Five small underwater actuators steer each submarine model, so ten of these rear covers are needed a year. The cover closes the actuator and holds its motor. Distances run back from the joint with the front case.

- Front case: flange 80 mm across; spigot 55.95 mm across and 10 mm long, with an O-ring at 5 mm. Eight M4 screws on a 70 mm circle pass through the cover.
- Motor stator: 40 mm across and 8 mm long, starting at 20 mm. Its windings are 37 mm across and stand out 3.6 mm at both ends.
- The air gap to the rotor is only 0.4 mm.
- Rotor shaft's rear bearing: 13 x 5 mm, starting at 37 mm.
- An encoder lead comes from a connector beside the spigot's end. It needs room for slack and a way past the stator to the rear.
- One M10 x 1 cable gland at the rear.
- 10 m of fresh water outside.

The 0.4 mm air gap governs. Stator and rear bearing must share one centre line, so every bore opens toward the joint and can be cut in one clamping. I turn the cover from aluminium bar, which also carries the motor's heat to the water, and anodise it.

From the joint inward there is a 56 mm bore for the spigot and its O-ring, then 40.05 mm for the glued stator, 38 mm round its rear windings, and the 13 mm bearing seat. The wide bore runs 19 mm deep, 9 mm past the spigot, and that ring-shaped space holds the lead's slack. Either of two 5 mm holes beside the stator takes the lead to the rear.

The body is 61 mm across over the wide part and 52 mm over the motor. The gland's thread lies 13 mm off centre, beside the bearing, where the end is 9 mm thick. Behind the bearing 3 mm remain, enough for 0.1 MPa on so small a disc.

The model, in FreeCAD:

```python
"""Actuator can. Z runs back from the actuator's output face, so the joint with the front case lies at z = 48."""

import math
import FreeCAD as App
import Part
from FreeCAD import Vector

CASE_D = 56
CASE_FLANGE_D = 80
CASE_JOINT = 48
CASE_END = 58
CASE_PCD = 70
ROTOR_BEARING, ROTOR_BEARING_Z = (6, 13, 5), (59, 85)  # 686
STATOR_D = 40
STATOR_L = 8
STATOR_Z = 68
CAN_D = 52
CAN_FLANGE_T = 6
CAN_END = 94
CAN_WAY_R = 21
GLAND_R = 13
GALLERY_END = 67
CLEARANCE = {2: 2.4, 2.5: 2.9, 3: 3.4, 4: 4.5, 5: 5.5, 6: 6.6, 8: 9, 10: 11}


def half_section(*corners):
    """Half of a turned outline from (diameter, z) corners; a third figure chamfers that corner."""
    spots, points = [Vector(c[0] / 2, 0, c[1]) for c in corners], []
    for k, (corner, spot) in enumerate(zip(corners, spots)):
        if len(corner) > 2:
            for other in (spots[k - 1], spots[(k + 1) % len(spots)]):
                points.append(spot + (other - spot).normalize() * corner[2])
        else:
            points.append(spot)
    return Part.Face(Part.makePolygon(points + [points[0]]))


def polar(r, angle):
    return r * math.sin(math.radians(angle)), r * math.cos(math.radians(angle))


def bolt_circle(pcd, count, first=0):
    return [polar(pcd / 2, first + 360 * k / count) for k in range(count)]


def holes(d, spots, z0, z1):
    """Holes along Z between two heights."""
    return [Part.makeCylinder(d / 2, abs(z1 - z0), Vector(x, y, min(z0, z1))) for x, y in spots]


floor, flange = ROTOR_BEARING_Z[1], CASE_JOINT + CAN_FLANGE_T
section = half_section((CASE_D, CASE_JOINT, 0.8), (CASE_FLANGE_D, CASE_JOINT, 0.5), (CASE_FLANGE_D, flange, 0.5), (CASE_D + 5, flange), (CASE_D + 5, GALLERY_END + 4, 1), (CAN_D, GALLERY_END + 4),
                       (CAN_D, CAN_END, 2), (0, CAN_END), (0, floor + 6), (11, floor + 6), (11, floor + 5.2), (ROTOR_BEARING[1], floor + 5.2), (ROTOR_BEARING[1], floor, 0.3), (STATOR_D - 2, floor),
                       (STATOR_D - 2, STATOR_Z + STATOR_L), (STATOR_D + 0.05, STATOR_Z + STATOR_L), (STATOR_D + 0.05, GALLERY_END, 1), (CASE_D, GALLERY_END))
part = section.revolve(Vector(0, 0, 0), Vector(0, 0, 1), 360)
part = part.cut(holes(CLEARANCE[4], bolt_circle(CASE_PCD, 8), CASE_JOINT, flange))
part = part.cut(holes(5, bolt_circle(2 * CAN_WAY_R, 2, 90), CASE_END, floor - 1))  # the encoder's lead passes the stator
part = part.cut(holes(10, [(GLAND_R, 0)], floor, CAN_END))  # M10 x 1

result = part.removeSplitter()
Part.show(result)
```
